Inside a vacuum reactor, a lifter raises a wafer carrier on three upright ceramic rods. The rods stand on a 3 mm plate of 316L, and this part holds one of them. Heights count from the plate's underside.
- Rod: 3.95 mm in diameter, 50 mm long, with its foot at 2 mm
- Stroke: 30 mm upward; at rest the chamber's floor lies 0.5 mm below the plate
- When raised: a coil's tube passes 6.4 mm from the rod's axis, and a quartz sheet lies at 17.5 mm
- Load: up to 80 N downward, if the carrier jams on one rod
- No trapped air
- 120 a year

A hole in the 3 mm plate would guide the rod badly: 0.05 mm of play over 3 mm becomes 0.8 mm of lean over the rod's 50 mm. This socket grips 10 mm of the rod, which cuts the lean to 0.25 mm before the ceramic cement sets.

It is turned from 316L, like the plate, so that it can be welded in. Its lower end lies flush with the plate's underside, because the floor is only 0.5 mm away.

- Bore: 4 mm, for the rod and a film of cement.
- Floor: 2 mm thick. It sets the height of the rod's foot and takes the 80 N, so the cement does not have to.
- Vent: 1.5 mm through the floor, or air under the rod would leak into the vacuum.
- Outside: 8 mm in diameter and 12 mm high. That leaves 2.4 mm to the coil and 5.5 mm to the quartz.

The part in FreeCAD (millimetres):

```python
"""Rod socket."""

import FreeCAD as App
import Part
from FreeCAD import Vector

LIFT_ROD_D = 4
ROD_SOCKET = (8, 12)
ROD_SOCKET_FLOOR = 2
VENT_D = 1.5  # lets the air out from under the rod

d, high = ROD_SOCKET
socket = Part.makeCylinder(d / 2, high)
socket = socket.cut(Part.makeCylinder(VENT_D / 2, high))
socket = socket.cut(
    Part.makeCylinder(LIFT_ROD_D / 2, high - ROD_SOCKET_FLOOR, Vector(0, 0, ROD_SOCKET_FLOOR))
)

result = socket
Part.show(result)
```
